Close the back of a pipetting robot and carry its electrics. Positions are right/up in mm, seen from the front, from the middle of the floor's underside.

The cheeks leave 458 mm of width; the top cover's underside is at 405. The deck's rear edge has M3 threads at 0/49 and ±200/49. M3 screws come down through the cover at ±165, 48 mm inside the rear face.

Mains inlet, 27.3 x 47.3 mm, 190/292; its snaps grip 2 mm. D-sub 9, -180/177.

Inside: supply, M3, 77 x 105 mm about 110/127; ballast, M3, 80 mm about -60/157; controller, six M3, 160 x 100 mm about -110/297; blower, 52 mm inlet at 90/332, M4 at 61/303 and 119/361; its duct, M4, 126 x 88 mm about the inlet; mains guard, M4, 112/256, 220/185, 220/321; M4 earth studs, 208/219, 185/197, 200/127.

Plugs push with up to 50 N. Build 300 a year.

Power supply, controller, blower and sockets hang on this one panel, so they can be fitted, and the mains wired, on the bench before it closes the robot. The many cut-outs suit the laser. I choose aluminium 5052-H32, which folds without cracking, and anodise it.

The inlet's snaps fix the thickness at 2 mm. The laser's edges are broken everywhere except where those snaps must catch.

The panel is 457 mm wide, 0.5 mm clear of each cheek. At the top it folds forward by 60 mm, with a 2 mm inside radius. This flange lies under the cover and takes two clinch nuts, and it stiffens the upper edge.

A 50 N push on the inlet bends the panel between deck and cover by 50 x 243 x 113 / 356 = 3,900 N·mm. If the half with the inlet resists, less its cut-outs, that is 3,900 / (170 x 2² / 6) = 34 MPa, which the sheet bears easily.

Seven slots let air into the blower. They are 4 mm high, too narrow for a finger.

The model, in FreeCAD:

```python
"""Back panel.

x runs right, y to the back and z up. The origin lies on the bench under the middle of
the robot's front, 43 mm lower than the floor's underside, so z is the brief's
height + 43; the panel's rear face is at y = 630.
"""

import math
import FreeCAD as App
import Part
from FreeCAD import Vector

BOTH = (-1, 1)
DEPTH = 630
HEIGHT = 450
FLOOR_Z = (43, 46)
LEDGE_Z = 88
BACK_Y = 628
COVER_HALF = 228.5
PANEL = 2
MAIN_AT = (-110, 340)
MAIN_HOLES = [(x, s * 50) for x in (-80, 0, 80) for s in BOTH]
SUPPLY_AT, INLET_AT, FAN_AT, BALLAST_AT, SERIAL_AT = (110, 170), (190, 335), (90, 375), (-60, 200), (-180, 220)
EARTH_STUDS = [(208, 262), (185, 240), (200, 170)]
SCREWLOCK_PITCH = 25  # D-sub 9, 4-40 UNC
FAN_INLET = 52
FAN_HOLES = [(s * 29, s * 29) for s in BOTH]
DUCT = 110


def grid(a, b, du, dv):
    """The corners of a hole pattern du x dv about (a, b)."""
    return [(a + s * du / 2, b + t * dv / 2) for s in BOTH for t in BOTH]


CLEARANCE = {3: 3.4, 4: 4.5}
# thread and places (x, z) on the back
SCREWS = {
    "Back screw": (3, [(x, LEDGE_Z + 4) for x in (-200, 0, 200)]),
    "Supply screw": (3, grid(*SUPPLY_AT, 77, 105)),
    "Ballast screw": (3, [(BALLAST_AT[0] + s * 40, BALLAST_AT[1]) for s in BOTH]),
    "Fan screw": (4, [(FAN_AT[0] + x, FAN_AT[1] + z) for x, z in FAN_HOLES]),
    "Duct screw": (4, grid(*FAN_AT, DUCT + 16, 88)),
    "Guard screw": (4, [(112, 299), (220, 228), (220, 364)]),
}

# cutters for the back run from 1 mm inside the panel to 1 mm outside
CUT_Y, CUT_L = BACK_Y - 1, PANEL + 2


def hole(x, z, d):
    return Part.makeCylinder(d / 2, CUT_L, Vector(x, CUT_Y, z), Vector(0, 1, 0))


def rounded_opening(x, z, width, height, radius):
    box = Part.makeBox(width, CUT_L, height, Vector(x - width / 2, CUT_Y, z - height / 2))
    return box.makeFillet(radius, [e for e in box.Edges if e.BoundBox.YLength > CUT_L / 2])


def slot(x, z, length, height):
    """A level slot with round ends; length is overall."""
    r = height / 2
    c = length / 2 - r

    def at(u, v):
        return Vector(x + u, CUT_Y, z + v)

    wire = Part.Wire([
        Part.LineSegment(at(-c, -r), at(c, -r)).toShape(),
        Part.Arc(at(c, -r), at(c + r, 0), at(c, r)).toShape(),
        Part.LineSegment(at(c, r), at(-c, r)).toShape(),
        Part.Arc(at(-c, r), at(-c - r, 0), at(-c, -r)).toShape(),
    ])
    return Part.Face(wire).extrude(Vector(0, CUT_L, 0))


top, flange = HEIGHT - PANEL, 570
bend_y, bend_z = BACK_Y - PANEL, top - 2 * PANEL  # centre of the bend


def section(y, z):
    return Vector(-COVER_HALF, y, z)


def bend_middle(radius):
    return section(bend_y + radius * math.sqrt(0.5), bend_z + radius * math.sqrt(0.5))


profile = Part.Wire([
    Part.LineSegment(section(BACK_Y, FLOOR_Z[0]), section(DEPTH, FLOOR_Z[0])).toShape(),
    Part.LineSegment(section(DEPTH, FLOOR_Z[0]), section(DEPTH, bend_z)).toShape(),
    Part.Arc(section(DEPTH, bend_z), bend_middle(2 * PANEL), section(bend_y, top)).toShape(),
    Part.LineSegment(section(bend_y, top), section(flange, top)).toShape(),
    Part.LineSegment(section(flange, top), section(flange, top - PANEL)).toShape(),
    Part.LineSegment(section(flange, top - PANEL), section(bend_y, top - PANEL)).toShape(),
    Part.Arc(section(bend_y, top - PANEL), bend_middle(PANEL), section(BACK_Y, bend_z)).toShape(),
    Part.LineSegment(section(BACK_Y, bend_z), section(BACK_Y, FLOOR_Z[0])).toShape(),
])
panel = Part.Face(profile).extrude(Vector(2 * COVER_HALF, 0, 0))

cutters = [
    rounded_opening(*INLET_AT, 27.5, 47.5, 2),  # IEC 60320 C14 inlet with switch and fuse
    rounded_opening(*SERIAL_AT, 19.8, 11.4, 2),  # D-sub 9, mounted from outside
    slot(*SERIAL_AT, SCREWLOCK_PITCH + 3.1, 3.1),
]
for z in range(-21, 22, 7):
    cutters.append(slot(FAN_AT[0], FAN_AT[1] + z, int(math.sqrt(FAN_INLET ** 2 - 4 * z ** 2)) - 1, 4))
cutters += [hole(x, z, 4) for x, z in EARTH_STUDS]
cutters += [hole(MAIN_AT[0] + x, MAIN_AT[1] + z, 4.2) for x, z in MAIN_HOLES]
# holes in the flange for the clinch nuts that take the cover's screws
cutters += [Part.makeCylinder(2.1, 3 * PANEL, Vector(s * 165, 582, top - 2 * PANEL)) for s in BOTH]
for d, places in SCREWS.values():
    cutters += [hole(x, z, CLEARANCE[d]) for x, z in places]

result = panel.cut(cutters).removeSplitter()
Part.show(result)
```
